A 500 kVA transformer's core is made of closed iron loops in two rows. This loop links two neighbouring coils, which are finished, closed rings before the core goes in.

- Inside: it fits a steel liner 315.8 x 591.8 mm outside, with 6.9 mm corners. The liner's wall is 0.9 mm.
- Outside: a 0.9 mm steel band goes round it.
- Four legs, with liners and bands, share a coil's bore of 226 x 312 mm.
- The frame leaves 154 mm below the liner's opening and 144 mm above it, supports included.
- The loop hangs by the underside of its upper yoke. It must not be clamped.
- Each leg carries flux for 3.85 V a turn at 50 Hz. Idle loss: 45 W at most, an eighth of the whole core's 360 W.
- A copper earth tab, 20 x 0.5 mm, must touch bare iron 40 mm deep in the lower yoke, 40 mm beside its middle and 10 mm above the band's underside.
- 600 loops a year.

Idle loss decides the iron. The loop weighs about 203 kg; silicon steel at 0.7 W/kg would lose 142 W, amorphous ribbon at 0.2 W/kg about 41 W. Ribbon 0.025 mm thick is too brittle to stack as sheets, so it is cut in packs, lapped into a ring, formed and annealed in a magnetic field.

The ribbon is 142 mm wide, 144 with its edge coat, and built up to 106.2 mm. At a fill of 0.87 that is 131 cm² of iron, and 3.85/(4.44 x 50 x 0.0131) gives 1.3 T. With liner and band a leg measures 108 x 144 mm, so four pass through the bore with room for lacing.

The loop opens at a lap, where the ribbons' ends overlap. This makes the yoke 12 mm thicker over 110 mm, running out over 170. The lap is in the lower yoke, because the upper one bears the weight. The earth tab lies between two ribbons there and is gripped as the lap closes.

Outside, the ring measures 528 x 804 mm without the lap's swelling, with corners of 113 mm radius.

The part in OpenSCAD (millimetres):

```openscad
// Wide core loop.

$fn = 360;

PITCH = 540;
RIBBON = 142;
EDGE_COAT = 1;
BUILD = 108;
LOOP_GAP = 10;
WINDOW_R = 6;
LOOP_W = RIBBON + 2 * EDGE_COAT;  // as finished; up to 146 fits
IRON_X = BUILD + LOOP_GAP / 2;
BAND_T = 0.9;
LAP_SWELL = 12;
LAP_L = 170;
LAP_FLAT = 110;
LAP_R = 25;
WINDOW_H = 590;
WIDE_WINDOW = PITCH - 2 * IRON_X;
CORE_TAB_W = 20;
CORE_TAB_T = 0.5;
CORE_TAB_X = 40;   // from the lap's middle
CORE_TAB_UP = 10;  // up, in: into the ribbon
CORE_TAB_IN = 40;
EPS = 0.1;

// The outline of the turn that lies at this distance from a loop's window.
module round_window(window, distance) {
    offset(r = WINDOW_R + distance)
        square([window - 2 * WINDOW_R, WINDOW_H - 2 * WINDOW_R], center = true);
}

// A loop's outside: it swells under the lower yoke, where the ribbons' ends overlap.
module over_lap(window, inward = 0) {
    yoke = -WINDOW_H / 2 - BUILD;
    offset(r = -LAP_R - inward) offset(delta = LAP_R)
        offset(r = LAP_R) offset(delta = -LAP_R)
            union() {
                round_window(window, BUILD);
                polygon([
                    [-LAP_L / 2, yoke + EPS],
                    [-LAP_L / 2, yoke],
                    [-LAP_FLAT / 2, yoke - LAP_SWELL],
                    [LAP_FLAT / 2, yoke - LAP_SWELL],
                    [LAP_L / 2, yoke],
                    [LAP_L / 2, yoke + EPS]
                ]);
            }
}

module core_ring(window) {
    linear_extrude(height = LOOP_W, center = true)
        difference() {
            over_lap(window, BAND_T);
            round_window(window, BAND_T);
        }
}

// The earth tab's slot, laid between the bare ribbons at the edge that faces the other row.
module earth_tab_slot() {
    lap_y = -WINDOW_H / 2 - BUILD - LAP_SWELL;
    translate([
        CORE_TAB_X - CORE_TAB_W / 2,
        lap_y + CORE_TAB_UP - CORE_TAB_T / 2,
        -LOOP_W / 2 - EPS
    ])
        cube([CORE_TAB_W, CORE_TAB_T, CORE_TAB_IN + EPS]);
}

difference() {
    core_ring(WIDE_WINDOW);
    earth_tab_slot();
}
```
